- Elastic buffer that catches an opening clamp jaw against an aluminium wall.
- Datum: the fixing screw's axis in the metal block that carries the buffer.
- Block: its foot lies 10.5 mm from the datum, 22.4 mm wide and 12.7 mm deep, with seven V-shaped grooves 0.8 mm deep.
- Wall: flat, 22.5 mm from the datum when the jaw is fully open, and parallel to the foot. It is 10.5 mm thick and starts 0.1 mm from the block's back. The last 2.1 mm of the block's depth faces the edge of a steel plate, 23 mm from the datum.
- Energy: about 0.5 J per landing plus the drive's steady push, both estimates. The jaw can overrun by 3.3 mm at the buffer before metal parts meet.
- A million landings, in oil mist.
- Yearly need: 1,600.

A buffer that takes a million blows in oil should be tough and well anchored. I use TPU of 90 Shore A, moulded directly onto the primed block. It fills the seven grooves, so bond and teeth both hold it, and nobody has to glue it.

The pad has the block's width and depth, 22.4 x 12.7 mm, so the block itself closes one side of the mould. It is 12.1 mm thick from foot to striking face. That puts the face 22.6 mm from the screw, with 0.1 mm of squeeze on the wall at full opening. The 2.1 mm strip that faces the steel plate is still 0.4 mm clear of it then, and bears only as the jaw overruns. I estimate 2.2 mm of squeeze per landing, inside the 3.3 mm allowed; this is to be tested.

So thick a lump would cool unevenly. Two blind holes, 4 mm wide and 8.5 mm deep, enter from the back and even out the walls. They taper by 1° a side to leave the mould.

The model, in CadQuery:

```python
"""Stop pad."""

from math import radians, tan
import cadquery as cq

BODY_W = 57
STOP_OUT = 51
STOP_W, STOP_T, STOP_FOOT = 22.4, 12.7, 10.5
BOND_TEETH, BOND_PITCH, BOND_TOOTH = 7, 3, (2, 1)
TOOTH_R = 0.4
PAD_SQUEEZE = 0.1
PAD_CORE_D, PAD_CORE_PITCH, PAD_CORE_DEPTH = 4, 8, 8.5  # two blind holes in the back even out the walls
PAD_FACE = STOP_OUT - BODY_W / 2 + PAD_SQUEEZE  # lands on the aluminium wall at full opening

half = STOP_W / 2
width, depth = BOND_TOOTH
teeth = []
for i in range(BOND_TEETH):
    x = (i - (BOND_TEETH - 1) / 2) * BOND_PITCH
    teeth += [(x - width / 2, -STOP_FOOT), (x, -STOP_FOOT + depth), (x + width / 2, -STOP_FOOT)]

pad = (
    cq.Workplane("XY")
    .polyline([(-half, -PAD_FACE), (-half, -STOP_FOOT), *teeth, (half, -STOP_FOOT), (half, -PAD_FACE)])
    .close()
    .extrude(STOP_T)
    .edges("|Z")
    .filter(lambda e: abs(e.Center().x) < half - 0.01)
    .fillet(TOOTH_R)
)

core = cq.Solid.makeCone(PAD_CORE_D / 2, PAD_CORE_D / 2 - PAD_CORE_DEPTH * tan(radians(1)), PAD_CORE_DEPTH)
cores = (
    cq.Workplane("XY", origin=(0, -(PAD_FACE + STOP_FOOT) / 2, 0))
    .rarray(PAD_CORE_PITCH, 1, 2, 1)
    .eachpoint(lambda loc: core.moved(loc))
)

result = pad.cut(cores)
```
